Outer half of a toy robot's left shin, a bulky black boot-like shell between knee and ankle. Datum: knee axis on the seam plane; y backward, z up, depth outward, mm.

- Knee: the thigh's cheek leaves a slot 2.0 deep for a lug of up to R2.5, with a raised pad at depth 1.76 that grips the lug, and a 2.8 hole that goes on to depth 3.8. The knee bends 45° and must stop there.
- The back of the thigh, y 4.8 to 10.6 (a round boss to 11.2), z −1.9 to 4.7 and 4.8 deep, swings down into the shin as the knee bends.
- Ankle: a 6 ball at z −19.6 on a 4.4 stem from below, which stands 3.5° off the shin's axis, as the legs are splayed, and tilts 10° either way from there. It holds by friction.
- The foot's top is at z −24.1.
- Inner half: 2.0 holes at y −9.4, z −16 and y 11.6, z −11.4; a 2 × 8 screw at y 0, z −13.4 reaching 4.6 past the seam.
- 70 N pull on the foot.
- 200,000 a year.

A large, glossy, hollow shape suits moulded ABS with a 1.2 mm wall.

At the top this half carries half of the knee lug, 5 wide and 1.8 thick, with a trunnion 2.6 across and 1.8 long. The two trunnions share a 70 N pull: 70 / (2 × 5.3) = 6.6 MPa in shear.

Behind the lug a pocket takes the back of the thigh, and its floor stops the knee at 45°. The crest round the pocket is 6.4 deep, so that about 1.1 mm of wall stays beside it at the top; toward the floor the pocket deepens with the shell. That wall's end under the knee is rounded to 2 mm to leave no sharp point.

At the bottom a thick block holds half the ankle socket, 0.08 mm under the ball's size, with a flared mouth for the stem. A hole cored behind the cup thins the block, but leaves 2.8 mm on either side, over twice the wall.

The screw's boss stands between knee and ankle, nearer the ankle, which it has to grip. Two 1.8 mm pegs locate the inner half.

Thick places behind a glossy face with a 1.2 mm wall show as sink marks. Blocks behind the pegs, a screw's hole that ends just past the screw and a pocket of one depth would each leave about 4 mm solid, and a solid crest in front of the knee about 3.5 mm. So crossed ribs carry the pegs, 0.8 mm thick at the shell and 0.6 mm at the seam. They run on past the seam as the pegs, 1.8 mm across, since round pegs would overhang the ribs and catch on the core. The screw's hole runs on to depth 9 and narrows on the way, so that the screw's thread bites as deep as in a short hole. The pocket deepens toward its floor, and the hollow rises into the crest in front of the lug, until little more than 1.2 mm of wall is left; the hollow stops 1.2 mm short of the lug, whose root carries half the pull. The faces over the ankle block, the lug's root, the screw's boss and the pocket's floor get a matt texture to hide the sink that stays.

The model, in CadQuery:

```python
"""Left shin outer."""

import math
import cadquery as cq


class Form:
    """A rounded half body that rises along x from its parting plane, where u runs along y and v along z."""

    def __init__(self, box, corners, depth, full, tip=None, widest=None):
        self.box = box  # u0, u1, v0, v1 at the parting
        self.corners = corners  # fullness at top right, top left, bottom left, bottom right: 2 is an ellipse, 6 nearly square
        self.depth = depth
        self.full = full  # fullness along the depth, on the sides u0, u1, v0, v1
        centre = ((box[0] + box[1]) / 2, (box[2] + box[3]) / 2)
        self.tip = tip or centre  # u, v of the crown
        self.widest = widest or centre  # u, v at which the outline is highest and widest


SKIN_DRAFT = 1.5
DRAFT = 1
PIN_DRAFT = 0.7
LINE_W, LINE_DEEP = 0.4, 0.2  # panel lines
PILOT_D = 1.6
BOSS_D = 4
LEAD_IN = 0.3
GRIP = 0.08
SEAT_FLARE, SEAT_RING = 18, 20  # degrees from the seam, and from a socket's pole, over which a seat stands clear
SPLAY = 3.5
SHIN_L = 19.6
ANKLE_BALL_D = 6
ANKLE_STEM_D = 4.4
KNEE_BEND = 45
ANKLE_TILT = 10
HAM = (4.8, 10.6, -1.9, 4.7)
HAM_T = 4.2
KNEE_CAP_D = 5.8
HAM_PAD_H = 0.6
LUG_R = 2.5
LUG_T = 1.8
TRUNNION_D = 2.6
TRUNNION_L = 1.8
SHIN_WALL = 1.2
SHIN = Form((-13.8, 15.8, -23, -4.3), (3.6, 4.2, 4.4, 2.9), 10.4, (4.8, 3.7, 6.5, 2.9), tip=(0, -17), widest=(-2, -13))
SHIN_CREST = Form((-9.6, 10.4, -13, -2), (2.1, 2.6, 3, 3), 6.4, (5, 5, 5, 5), widest=(-2, -8))  # wide enough to leave a full wall beside the knee pocket
CREST_END_Z, CREST_END_R = -2.9, 2  # that wall's end under the knee is rounded
SHIN_GUARD = Form((-15, -5, -14.6, -2.8), (3, 5, 4, 4), 6.1, (5, 4, 4, 5), tip=(-10, -7), widest=(-11, -6))
SHIN_PANEL, SHIN_PANEL_H = [(-10, -8.4, 2.5), (1, -7.8, 20), (11, -10, 3), (11, -15, 2), (6, -21, 2), (-10, -21, 2.5)], 0.35
SHIN_PAD = Form((-7, 4.6, -21.8, -15.2), (3.2, 3.2, 3.6, 3.6), 11.3, (9, 9, 9, 9))
SHIN_RING, SHIN_SLOT = (11, -14, 3.2, 10), (-19, 10.4, 1.3, 12.2)
SHIN_LINE, SHIN_TICK = [(9.6, -14.4), (5.6, -14.6), (4, -16.6)], [(-9.2, -9.4), (-10.6, -8)]
SHIN_CALF = Form((8, 16.6, -17, -6.4), (5, 3, 3, 4), 4.6, (4, 5, 4, 5), tip=(11, -11), widest=(12, -11))
SHIN_SCREW, SHIN_PEGS, SHIN_PEG_D, SHIN_PEG_L = (0, -13.4), [(-9.4, -16), (11.6, -11.4)], 1.8, 2
ANKLE_BOSS_D, ANKLE_CORE_D = 8, 2.4
SHIN_PILOT_END, PEG_RIB_T = 9, 0.8  # the screw's hole runs on, and ribs carry the pegs, so that the face doesn't sink


def tan(degrees):
    return math.tan(math.radians(degrees))


def inset(box, by):
    return box[0] + by, box[1] - by, box[2] + by, box[3] - by


def outline(form, box, height):
    """The form's outline, fitted into box at a height over the parting plane."""
    u0, u1, v0, v1 = form.box
    um, vm = form.widest
    points = []
    for k in range(28):
        turn = (k + 0.5) / 28 * 2 * math.pi
        turn += 0.07 * math.sin(4 * turn)  # closer together at the corners
        c, s, n = math.cos(turn), math.sin(turn), form.corners[k // 7]
        c, s = (w * (abs(c) ** n + abs(s) ** n) ** (-1 / n) for w in (c, s))
        u = um + c * (u1 - um if c > 0 else um - u0)
        v = vm + s * (v1 - vm if s > 0 else vm - v0)
        points.append(cq.Vector(
            height,
            box[0] + (u - u0) / (u1 - u0) * (box[1] - box[0]),
            box[2] + (v - v0) / (v1 - v0) * (box[3] - box[2]),
        ))
    ring = points * 3

    def way(k):
        return ((ring[k + 1] - ring[k - 1]) * 8 - (ring[k + 2] - ring[k - 2])) * (1 / 12)

    return cq.Wire.assembleEdges([
        cq.Edge.makeSpline(ring[k:k + 15], tangents=[way(k), way(k + 14)], parameters=list(range(15)), scale=False)
        for k in (7, 21)
    ])


def skin(form, wall=0.0):
    """The form as one loft, with draft from the parting on. With wall: the room inside it, which reaches past the parting; a negative wall grows it."""
    box, depth, tip = inset(form.box, wall), form.depth - wall, form.tip
    mean, count, rows = sum(form.full) / 4, 12, []
    for k in range(-1 if wall > 0 else 0, count):
        turn = math.radians(80) * k / (count - 1)
        rise = math.sin(turn) * (math.cos(turn) ** mean + abs(math.sin(turn)) ** mean) ** (-1 / mean)
        sides = inset(box, tan(SKIN_DRAFT) * rise * depth)
        sides = [
            tip[i // 2] + (side - tip[i // 2]) * (1 - max(rise, 0) ** n) ** (1 / n)
            for i, (side, n) in enumerate(zip(sides, form.full))
        ]
        rows.append(outline(form, sides, rise * depth))
    return cq.Workplane(obj=cq.Solid.makeLoft(rows))


def post(spot, d, start, end, taper):
    """A round boss or hole along x: d across at start, widening by the angle taper toward end."""
    length = abs(end - start)
    return cq.Workplane(obj=cq.Solid.makeCone(
        d / 2, d / 2 + tan(taper) * length, length,
        cq.Vector(start, *spot), cq.Vector(math.copysign(1, end - start), 0, 0),
    ))


def prism(box, start, end, taper=0, radius=0):
    """A box of y0, y1, z0, z1, drawn along x from start to end, narrowing by the angle taper."""
    length, way = abs(end - start), math.copysign(1, end - start)
    if taper < 0:
        grow = tan(-taper) * length
        return prism(inset(box, -grow), end, start, -taper, radius + grow if radius else 0)
    sketch = cq.Sketch().rect(box[1] - box[0], box[3] - box[2])
    if radius:
        sketch = sketch.vertices().fillet(radius).reset()
    plane = cq.Plane((start, (box[0] + box[1]) / 2, (box[2] + box[3]) / 2), (0, way, 0), (way, 0, 0))
    return cq.Workplane(plane).placeSketch(sketch).extrude(length, taper=taper)


def stroke(points, width=LINE_W):
    """The corners of a line of some width through points."""
    ways = [(cq.Vector(*b) - cq.Vector(*a)).normalized() for a, b in zip(points, points[1:])]
    across = [
        cq.Vector(-(a + b).y, (a + b).x) * (width / 2 / (1 + a.dot(b)))
        for a, b in zip(ways[:1] + ways, ways + ways[-1:])
    ]
    return [(p[0] + w.x, p[1] + w.y) for p, w in zip(points, across)] + [(p[0] - w.x, p[1] - w.y) for p, w in zip(points, across)][::-1]


def engraving(points, deep=LINE_DEEP):
    """What panel lines take out of the shin's skin."""
    line = cq.Workplane("YZ", origin=(1, 0, 0)).polyline(stroke(points)).close().extrude(SHIN.depth + 1)
    return line.cut(skin(SHIN, deep))


def ball_socket(ball):
    """Two cups about x that grip a ball, each on a ring between its flared mouth and its pole"""
    r, flare = (ball - GRIP) / 2, math.radians(SEAT_FLARE)
    x, y, mouth = r * math.sin(flare), r * math.cos(flare), r / math.cos(flare)
    pole = ball / 2 * math.sin(math.radians(SEAT_RING))
    ring, mid = math.sqrt(r ** 2 - pole ** 2), r * math.sqrt(0.5)
    return (
        cq.Workplane("XY")
        .moveTo(-ball / 2, 0)
        .lineTo(-ball / 2, pole)
        .lineTo(-ring, pole)
        .threePointArc((-mid, mid), (-x, y))
        .lineTo(0, mouth)
        .lineTo(x, y)
        .threePointArc((mid, mid), (ring, pole))
        .lineTo(ball / 2, pole)
        .lineTo(ball / 2, 0)
        .close()
        .revolve(360, (0, 0, 0), (1, 0, 0))
    )


def pocket_prism(start, end, taper, grow=0.0):
    return (
        post((0, 0), 2 * (math.hypot(HAM[1], HAM[3]) + 0.5 + grow), start, end, -taper)
        .intersect(prism((0, 20, HAM[2] - grow - 0.04, 20), start, end, taper).rotate((0, 0, 0), (1, 0, 0), -KNEE_BEND))
        .intersect(prism((0.5 - grow, 20, -20, 5), start, end, taper))
    )


def beside_lug():
    """Room for the thigh's cheek, open to the side"""
    return (
        pocket_prism(LUG_T, SHIN.depth, -DRAFT, 0.05)
        .intersect(prism((0, LUG_R + 0.1 + CREST_END_R, -10, 0), LUG_T, SHIN.depth, -DRAFT))
        .cut(prism((LUG_R + 0.1, 10, -12, CREST_END_Z), LUG_T, SHIN.depth, DRAFT, CREST_END_R))
        .union(post((0, 0), KNEE_CAP_D + 0.4, LUG_T, SHIN.depth, DRAFT))
    )


def ankle_socket():
    """Grips the foot's ball, with a cored hole behind each cup and a mouth in which the stem tilts"""
    flare = ANKLE_TILT + SPLAY
    stem_r = (ANKLE_STEM_D + 0.1) / math.cos(math.radians(flare)) / 2
    return (
        ball_socket(ANKLE_BALL_D)
        .union(post((0, 0), ANKLE_CORE_D, 0, SHIN.depth - SHIN_WALL, -DRAFT))
        .union(cq.Workplane(obj=cq.Solid.makeCone(stem_r, stem_r + tan(flare) * 5, 5, cq.Vector(0, 0, 0), cq.Vector(0, 0, -1))))
        .translate((0, 0, -SHIN_L))
    )


def rib_cross(y, z):
    """Two crossed ribs that carry a peg, from the shell to beyond the peg's tip"""
    half = PEG_RIB_T / 2
    along = (min(y, 1.6 * y) - 2.1, max(y, 1.6 * y) + 2.1, z - half, z + half)
    upright = (y - half, y + half, z - 2.1, z + 2.1)
    return prism(along, SHIN.depth, -SHIN_PEG_L - 1, DRAFT / 2).union(prism(upright, SHIN.depth, -SHIN_PEG_L - 1, DRAFT / 2))


def crossed_peg(y, z):
    """A locating peg with a lead-in, cut to the section of its ribs so that the core strips"""
    return (
        cq.Workplane("YZ", origin=(0.5, y, z))
        .circle(SHIN_PEG_D / 2)
        .extrude(-SHIN_PEG_L - 0.5)
        .faces("<X")
        .chamfer(LEAD_IN)
        .intersect(rib_cross(y, z))
    )


def shin_slot():
    z, length, width, floor = SHIN_SLOT
    return (
        cq.Workplane("XZ", origin=(0, -floor, 0))
        .polyline([(-2, z - width / 2), (length / 2, z - width / 2 + 0.1), (length / 2, z + width / 2 - 0.1), (-2, z + width / 2)])
        .close()
        .extrude(5)
        .edges("|Y")
        .fillet(0.5)
        .rotate((0, 0, 0), (0, 0, 1), -DRAFT)
    )


def shin_skin():
    y, z, d, x = SHIN_RING
    panel = cq.Workplane("YZ", origin=(3, 0, 0)).polyline([p[:2] for p in SHIN_PANEL]).close().extrude(11)
    for u, v, r in SHIN_PANEL:
        panel = panel.edges(cq.selectors.NearestToPointSelector((8.5, u, v))).fillet(r)
    shin = (
        skin(SHIN, -SHIN_PANEL_H)
        .intersect(panel)
        .union(skin(SHIN))
        .cut(engraving(SHIN_LINE, -0.1))
        .cut(engraving(SHIN_TICK))
    )
    for form in (SHIN_CREST, SHIN_GUARD, SHIN_PAD, SHIN_CALF):
        shin = shin.union(skin(form))
    return (
        shin.union(post((y, z), d, x, 4, DRAFT))
        .cut(post((y, z), d - 1.4, x - 0.4, x + 1, 5))
        .cut(shin_slot())
    )


inside = skin(SHIN, SHIN_WALL)

room = (
    skin(SHIN_CREST, SHIN_WALL)
    .intersect(prism((-12, -LUG_R - SHIN_WALL, -14, 0), -2, SHIN_CREST.depth, DRAFT))  # only in front of the lug
    .union(inside)
    .union(skin(SHIN_GUARD, SHIN_WALL))
    .cut(pocket_prism(SHIN.depth + 1, -1.5, DRAFT, SHIN_WALL))
    .cut(post(SHIN_SCREW, BOSS_D, -2, 12, DRAFT))
)
for spot in SHIN_PEGS:
    room = room.cut(rib_cross(*spot))
room = room.cut(prism((-18, 1 - SHIN_SLOT[3], -28, SHIN_SLOT[0] + 1.8), 11, -2, DRAFT, 0.5))  # backs the slot
room = room.cut(prism(
    (-ANKLE_BOSS_D / 2, ANKLE_BOSS_D / 2, -SHIN_L - ANKLE_BOSS_D, -SHIN_L + ANKLE_BOSS_D / 2 + 0.4), -2, 11, -DRAFT, 3.6
))  # round the ankle ball

# The back of the thigh sinks into it, and stops on its floor. Toward the floor it deepens with the shell, to leave an even wall
knee_pocket = (
    inside
    .union(prism((0, 20, -20, 6), -2, HAM_T + HAM_PAD_H + 0.3))
    .intersect(pocket_prism(-1.5, SHIN.depth, DRAFT))
)

lug = (
    cq.Workplane("YZ")
    .moveTo(-LUG_R, -5.6)
    .lineTo(LUG_R, -5.6)
    .lineTo(LUG_R, 0)
    .threePointArc((0, LUG_R), (-LUG_R, 0))
    .close()
    .extrude(LUG_T)
)
trunnion = (
    cq.Workplane("YZ", origin=(LUG_T, 0, 0))
    .circle(TRUNNION_D / 2)
    .extrude(TRUNNION_L)
    .faces(">X")
    .chamfer(LEAD_IN)
)

half = (
    shin_skin()
    .cut(room)
    .cut(knee_pocket)
    .cut(beside_lug())
    .union(lug)
    .union(trunnion)
    .cut(ankle_socket())
)
for spot in SHIN_PEGS:
    half = half.union(crossed_peg(*spot))

# cored hole for a thread-forming screw, with a lead-in
pilot_d = PILOT_D - 0.1  # slimmer at its end, to keep its size along the screw
half = (
    half.cut(post(SHIN_SCREW, pilot_d - 0.05, SHIN_PILOT_END, 0, PIN_DRAFT))
    .cut(post(SHIN_SCREW, pilot_d + 2 * LEAD_IN, 0, LEAD_IN + 0.1, -45))
)

result = half
```
